Between the rear bearing and the resolver of a servo motor, a nut's clamping force of 5 kN has to pass along the shaft, with the two kept 8 mm apart. In front is the bearing's inner ring, bore 15 with 0.6 corners and 21.7 outside; behind is the resolver's sleeve, 18 across with a chamfered 12 bore; the shaft through the middle is 11.98, and a fixed plate with a 30 bore surrounds the part as it turns at up to 7,000 rpm. We need 10,000 a year.

Crooked end faces would bend the shaft and make the resolver's rotor wobble, so the part is turned from bar and faced parallel on its back after parting off. Free-cutting steel is strong enough, and a film of oil protects it inside the closed motor.

The outside is 20. That covers most of the inner ring's face without touching the bearing's shield, and leaves 5 mm to the fixed plate. With 0.3 chamfers the ring is touched from 16.2 to 19.4, which is 90 mm², so 5 kN makes 56 MPa. At the resolver's sleeve it is about 40 MPa. Neither face will settle and loosen the nut.

The bore is 12.05, a free slide on the shaft, since the spacer sets a distance and centres nothing. Both ends are the same, so it fits either way round.

The model, in FreeCAD:

```python
"""Resolver spacer. Between the fixed bearing's inner ring and the resolver's rotor"""

import FreeCAD as App
import Part
from FreeCAD import Vector

REAR_BEARING = dict(bore=15, outside=35, width=11, corner=0.6, lands=(21.7, 29.4), balls=8, ball=6)
REAR_BEARING_Z = 143
REAR_BEARING_END = REAR_BEARING_Z + REAR_BEARING["width"]
RESOLVER_Z = 162
RESOLVER_SHAFT = 12
SPACER_D, SPACER_BORE, SPACER_EDGE = 20, RESOLVER_SHAFT + 0.05, 0.3
SPACER_L = RESOLVER_Z - REAR_BEARING_END

spacer = Part.makeCylinder(SPACER_D / 2, SPACER_L)
spacer = spacer.cut(Part.makeCylinder(SPACER_BORE / 2, SPACER_L + 2, Vector(0, 0, -1)))
spacer = spacer.makeChamfer(SPACER_EDGE, [e for e in spacer.Edges if isinstance(e.Curve, Part.Circle)])

result = spacer
Part.show(result)
```
